- Pushes the moving ceramic disc of a mixer valve and closes the disc's opening from above, watertight.
- Datum: top face of the disc z = 0, disc centre; x along the stroke; mm.
- Disc: Ø26. Its top 2 mm is stepped in to Ø23.5 with flats at y = ±10.8. A slot 16 × 11 goes right through, long side along x.
- Seal to the disc: O-ring 18 × 1.5.
- Driven by a round toe, Ø4 and 9 wide across y, centred 4.1 to 4.3 above the datum; up to 140 N.
- Guided by a part whose flat underside is at z = 3.5, with a slot 18.3 long, 13.6 wide and 2.3 deep, corners R1.5. Stroke 4.1.
- Outside diameter up to 27.
- Greased; water at 65 °C and 0.6 MPa inside the O-ring.
- Yearly need: 50,000.

Hot water on one face and sliding on the other suit glass-filled PPS. It is injection-moulded, with one core forming the disc's nest and the O-ring groove.

The plate is 3.5 mm thick. A groove 1.2 mm deep squeezes the O-ring by 20% and leaves 2.3 mm above it. The ring runs outside the 16 mm slot and inside the disc's flats, so it bears on whole ceramic all round.

The nest follows the disc's step and flats with 0.25 mm of play, and eight small ribs take that play up. The skirt stops 0.25 mm short of the disc's shoulder, so the disc seats on the plate's flat face.

On top, a 13 × 13.5 mm block runs in the guide with 0.1 mm of play across. A socket 4.05 mm wide takes the toe, since slack there would be felt as lost motion at the lever. Its mouth is flared to find the toe in assembly, and 1.9 mm of material stays below it as a watertight roof.

CAD program (FreeCAD, mm):

```python
"""Carrier."""

import math

import FreeCAD as App
import Part
from FreeCAD import Vector

PLAY = 0.25
CLOSE = 0.05
CRUSH = 0.03
CRUSH_R = 1
CRUSH_PITCH = 7
MOVING_RIBS = (-20, 20, 160, 200)
CORD, GLAND_H, GLAND_W = 1.5, 1.2, 2  # O-ring section and its grooves
CARRIER_RING = 18
MOVING_D = 26
STEP_D = 23.5
STEP_FLATS = 21.6
STEP_H = 2
CARRIER_T, BLOCK_L, BLOCK_W, BLOCK_H, BLOCK_R, TOE_SLOT_H = 3.5, 13, 13.5, 2.2, 1.5, 3.8  # carrier
STEM_W = 9
TOE_D = 4


def crush_ribs(d, angles, flat):
    """The ribs round a disc: at angles on its rim, and a pair on each of its two flats."""
    out = CRUSH_R - CRUSH
    r = d / 2 + out
    rim = [(r * math.cos(math.radians(a)), r * math.sin(math.radians(a))) for a in angles]
    flats = [(x, y) for y in (-flat - out, flat + out) for x in (-CRUSH_PITCH / 2, CRUSH_PITCH / 2)]
    return [Part.makeCylinder(CRUSH_R, STEP_H, Vector(x, y, -STEP_H)) for x, y in rim + flats]


def step(play=0):
    """The moving disc's step, with the two flats that key it."""
    width = STEP_FLATS + play
    flats = Part.makeBox(MOVING_D, width, STEP_H, Vector(-MOVING_D / 2, -width / 2, -STEP_H))
    return Part.makeCylinder((STEP_D + play) / 2, STEP_H, Vector(0, 0, -STEP_H)).common(flats)


top, groove = CARRIER_T + BLOCK_H, (CARRIER_RING + CORD) / 2

carrier = Part.makeCone(
    MOVING_D / 2, MOVING_D / 2 - 0.06, CARRIER_T + STEP_H - PLAY, Vector(0, 0, PLAY - STEP_H)
)

# nest for the disc
nest = step(PLAY).cut(crush_ribs(STEP_D, MOVING_RIBS, STEP_FLATS / 2))
carrier = carrier.cut(nest)

gland = Part.makeCylinder(groove + GLAND_W / 2, GLAND_H).cut(
    Part.makeCylinder(groove - GLAND_W / 2, GLAND_H)
)
carrier = carrier.cut(gland)

# guide block
block = Part.makeBox(BLOCK_L, BLOCK_W, BLOCK_H, Vector(-BLOCK_L / 2, -BLOCK_W / 2, CARRIER_T))
uprights = [e for e in block.Edges if abs(e.Vertexes[0].Z - e.Vertexes[1].Z) > 0.001]
block = block.makeFillet(BLOCK_R, uprights)
carrier = carrier.fuse(block)

# socket for the stem's toe
half = (TOE_D + CLOSE) / 2
socket_w = STEM_W + PLAY
section = [
    (-half, -TOE_SLOT_H),
    (half, -TOE_SLOT_H),
    (half, -0.8),
    (half + 0.7, 0),
    (-half - 0.7, 0),
    (-half, -0.8),
]
points = [Vector(x, -socket_w / 2, top + z) for x, z in section]
socket = Part.Face(Part.makePolygon(points + points[:1])).extrude(Vector(0, socket_w, 0))
carrier = carrier.cut(socket)

result = carrier.removeSplitter()
Part.show(result)
```
